Two upright tubes on a spraying vehicle stand 390 mm apart, axis to axis, and sway separately unless something ties them together near the top. The tie is held by a bought tee clamp on each upright. The clamp's socket is bored 25.2 mm to take a coated 25 mm tube, and runs from 13 to 56 mm from the upright's axis. When a branch catches one side, up to 30 N m of bending arrives at one end. It stays outdoors in rain and spray, and 300 a year are needed.

The clamps ask for a round 25 mm tube, so this is a plain length of S235 tube with a 2 mm wall, sawn to 364 mm. That reaches the bottom of both sockets: 390 less 13 at each end. Each clamp then grips its full 43 mm, and the bar itself sets the distance between the uprights during assembly.

At 30 N m the tube sees 30,000 / 770 = 39 MPa, so ordinary mild steel is enough and a thicker wall would only add weight high up. No holes are drilled, which leaves the section whole. Zinc and powder go on all over, and the clamp's extra 0.2 mm of bore makes room for them.

CAD program (CadQuery, mm):

```python
"""Crossbar."""

import cadquery as cq

MAST_X = 195
TUBE_WALL = 2
CROSSBAR_D = 25
CROSSBAR_GAP = 13
bore = CROSSBAR_D - 2 * TUBE_WALL
outside = CROSSBAR_D
width = 2 * (MAST_X - CROSSBAR_GAP)

result = cq.Workplane("XY").circle(outside / 2).circle(bore / 2).extrude(width)
```
